Two of these slide in a pneumatic gripper, 600 a year, and carry its fingers over a 20 mm stroke. Take as datum the jaw's underside on the gripper's centre line when closed, X outwards. The guide is a channel 46 mm wide, its floor at Z -0.5 and relieved under the cams, open on top at Z 52.5 and ending at X 160, with three grooves a side at Z 9.5, 24.5 and 39.5, 10 mm deep, 4.5 mm wide at the floor, with 15° flanks. A wedge drives the jaw through a slide 33 mm wide on an 18 mm web, leaning 30° from vertical; its faces lie 15.03 and 28.97 mm, and the wedge's middle block ends 2.5 mm, measured squarely, from the middle of the wedge's top at X 0, Z 15, which rises 34.64 mm to open. The wedge is 23 mm high and enters from above; its slide's foot measures 12.4 mm along X. A fixed cover lies at Z 50.5 out to X 42.5. Fingers use M16 screws and 22 mm sleeves at X 62.5 and 108.5, and load the jaw with 6,250 N at 50 mm or 4,650 N at 250 mm above its top. A switch cam set, 27.9 mm wide, hangs below from Z 12.5 between X 83 and 140, on an M3 screw at (127.5, -9).

The long finger rules: its force acts 296 mm above the wedge's pull, a moment of 1,380 Nm. Three ribs a side over the full 139.5 mm keep the flank pressure near 8 MPa. The jaw is milled from 42CrMo4 bar, induction hardened and ground, because flanks and slot both slide under load.

The body is 45 mm wide and its ribs stop 0.5 mm short of the groove floors, so only the ground flanks bear. The 1 mm bevels at the ribs' ends only take off the tips' corners, which have 0.5 mm of room anyway. The flanks have 0.04 mm of play at most, and with sharp ends they can scrape the guide, so their end edges are bevelled by 0.5 mm too. This bevel runs on round the root fillets and along the body's sides. It leaves 138.5 mm of flank to bear, and the pressure stays near 8 MPa.

The slanted T-slot leaves a hook 12 mm thick, which the wedge pulls to close the jaw; the slot's outer face takes the push to open. Inside corners have a 1 mm radius to ease the stress at the hook's root.

The top stands 1 mm above the housing, so fingers clear it, and steps down inside X 43.5 to pass 0.3 mm under the cover. The cam pocket is 28 mm wide and open at the outer end for adjustment.

The part in CadQuery (millimetres):

```python
"""Base jaw."""

from math import cos, radians, tan
import cadquery as cq

SMALL_LEAD_IN = 0.3
THREAD_LEAD_IN = 0.2
DRILL_POINT = 140
WEDGE_ANGLE = 30  # from vertical
HOUSING_H = 122
SLEEVE_D, SLEEVE_SEAT_DEPTH = 22, 4  # H7 seats for 22 mm centring sleeves, depth
JAW_W = 45
SIDE_GAP = 0.5  # keeps the grooves' edges clear of the unground fillets at the ribs' roots
CHANNEL_Z = 69
RIB_H, FLANK_ANGLE, GROOVE_FLOOR_W, TOP_RIB_Z = 10, 15, 4.5, 109
RIB_COUNT, RIB_PITCH = 3, 15
FLANK_PLAY = 0.04  # on each flank before the housing is anodised; the ground jaws are graded to suit their housing
RIB_ZS = [TOP_RIB_Z - k * RIB_PITCH for k in range(RIB_COUNT)]
FLANK_SLOPE = tan(radians(FLANK_ANGLE))
RIB_TIP_W = GROOVE_FLOOR_W + 2 * (SIDE_GAP * FLANK_SLOPE - FLANK_PLAY)
COVER_SEAT_DEPTH = 2
COVER_Z = HOUSING_H - COVER_SEAT_DEPTH
BASE_H = 50
WEDGE_Z = 134.5  # the wedge's top, above the gripper's underside
WEDGE_W = 33
WEB_W = 18
HOOK_FACE = 15
PUSH_FACE = 29
JAW_Z = BASE_H + CHANNEL_Z + 0.5
JAW_H = BASE_H + HOUSING_H + 1 - JAW_Z
JAW_NOSE_X, JAW_STEP_X, JAW_END_X = 0.5, 43.5, 140
JAW_NOSE_H = BASE_H + COVER_Z - 0.3 - JAW_Z
JAW_RIB_ZS = [BASE_H + z - JAW_Z for z in RIB_ZS]
RIB_LEAD_IN, RIB_ROOT_R = 1, 0.5
FLANK_LEAD_IN = 0.5  # the flanks have far less play than the tips, so their ends need a bevel of their own
FINGER_X, FINGER_PITCH = 62.5, 46
FINGER_THREAD = 16, 14, 30, 35  # diameter, core, thread length, and depth of the core hole
HOOK_BACK, HOOK_SIDE_GAP = 3, 0.5
T_SLOT_R = 1  # in the T-slot's inside corners; the wedge's chamfers clear it
MOUTH_X, MOUTH_DEPTH = 15.5, 4.5  # a step that opens the T-slot wider than the slide's foot
CAM_POCKET_X, CAM_POCKET_W, CAM_POCKET_H, CAM_POCKET_R = 78, 28, 12.5, 6.5
HOLDER_X = 127.5
HOLDER_SCREW_Y = -9
HOLDER_THREAD = 3, 2.5, 8.5, 10
FINGER_HOLES = [(FINGER_X, 0), (FINGER_X + FINGER_PITCH, 0)]


def hole(*steps, lead, point=False):
    """A stepped hole down from the origin: (diameter, depth) for each step, a lead-in at its mouth, a drill's point at its end."""
    outline, top = [(0, 0), (steps[0][0] / 2 + lead, 0)], lead
    for d, depth in steps:
        outline += [(d / 2, -top), (d / 2, -depth)]
        top = depth
    outline.append((0, -top - point * outline[-1][0] / tan(radians(DRILL_POINT / 2))))
    return cq.Workplane("XZ").polyline(outline).close().revolve(360, (0, 0, 0), (0, 1, 0))


def tapped(thread):
    d, core, thread_length, depth = thread
    return hole((d, thread_length), (core, depth), lead=THREAD_LEAD_IN, point=True)


def sleeve_seat():
    return hole((SLEEVE_D, SLEEVE_SEAT_DEPTH), lead=SMALL_LEAD_IN)


def tooth(root_y, tip_w, z):
    """One pair of the guide's trapezoidal teeth, joined through the body, as a section across X."""
    root_w = tip_w + 2 * RIB_H * FLANK_SLOPE
    tip_y = root_y + RIB_H
    return [
        (root_y, z - root_w / 2),
        (tip_y, z - tip_w / 2),
        (tip_y, z + tip_w / 2),
        (root_y, z + root_w / 2),
        (-root_y, z + root_w / 2),
        (-tip_y, z + tip_w / 2),
        (-tip_y, z - tip_w / 2),
        (-root_y, z - root_w / 2),
    ]


def slant_x(face, z):
    """Where a slanted face lies at the height z above the wedge's top."""
    return face / cos(radians(WEDGE_ANGLE)) - z * tan(radians(WEDGE_ANGLE))


def slant_bar(inner, outer, width):
    """The room between two slanted faces."""
    corners = ((inner, -JAW_H), (outer, -JAW_H), (outer, JAW_H), (inner, JAW_H))
    return (
        cq.Workplane("XZ", origin=(0, 0, WEDGE_Z - JAW_Z))
        .polyline([(slant_x(face, z), z) for face, z in corners])
        .close()
        .extrude(width / 2 + HOOK_SIDE_GAP, both=True)
    )


STANDING = (True, True, False)

length = JAW_END_X - JAW_NOSE_X

# Ribbed bar, stepped down where it runs under the cover and again at the T-slot's mouth
jaw = cq.Workplane(origin=(JAW_NOSE_X + length / 2, 0, 0)).box(length, JAW_W, JAW_H, centered=STANDING)
for rib_z in JAW_RIB_ZS:
    jaw = jaw.union(
        cq.Workplane("YZ", origin=(JAW_NOSE_X, 0, 0))
        .polyline(tooth(JAW_W / 2, RIB_TIP_W, rib_z))
        .close()
        .extrude(length)
    )
jaw = (
    jaw.edges("|X")
    .filter(lambda e: abs(abs(e.Center().y) - JAW_W / 2) < 0.01 and 1 < e.Center().z < JAW_H - 1)
    .fillet(RIB_ROOT_R)
)
jaw = jaw.edges("|Z and (<Y or >Y)").chamfer(RIB_LEAD_IN)
# The flanks' end edges; the bevel runs on round the root fillets and along the body's sides
jaw = jaw.faces("<X or >X").edges("not(|Y or |Z)").chamfer(FLANK_LEAD_IN)
jaw = jaw.cut(
    cq.Workplane(origin=(0, 0, JAW_NOSE_H)).box(2 * JAW_STEP_X, JAW_W, JAW_H, centered=STANDING)
).cut(
    cq.Workplane(origin=(0, 0, JAW_NOSE_H - MOUTH_DEPTH)).box(2 * MOUTH_X, JAW_W, MOUTH_DEPTH, centered=STANDING)
)

# Slanted T-slot
# Room for the wedge's slide and its middle block, with rounded corners, and between them for its web
for inner, outer in ((HOOK_FACE, PUSH_FACE), (-PUSH_FACE, HOOK_BACK)):
    jaw = jaw.cut(slant_bar(inner, outer, WEDGE_W).faces("<Y or >Y").edges("not(|X)").fillet(T_SLOT_R))
jaw = jaw.cut(slant_bar(HOOK_BACK, HOOK_FACE, WEB_W))

# Finger threads under their centring seats
for x, y in FINGER_HOLES:
    jaw = jaw.cut(tapped(FINGER_THREAD).translate((x, y, JAW_H)))
    jaw = jaw.cut(sleeve_seat().translate((x, y, JAW_H)))

# Pocket for the switch cam, open at the outer end
jaw = jaw.cut(
    cq.Workplane(origin=(JAW_END_X, 0, 0))
    .box(2 * (JAW_END_X - CAM_POCKET_X), CAM_POCKET_W, CAM_POCKET_H, centered=STANDING)
    .edges("|Z")
    .fillet(CAM_POCKET_R)
)
jaw = jaw.cut(
    tapped(HOLDER_THREAD)
    .rotate((0, 0, 0), (1, 0, 0), 180)
    .translate((HOLDER_X, HOLDER_SCREW_Y, CAM_POCKET_H))
)

result = jaw
```
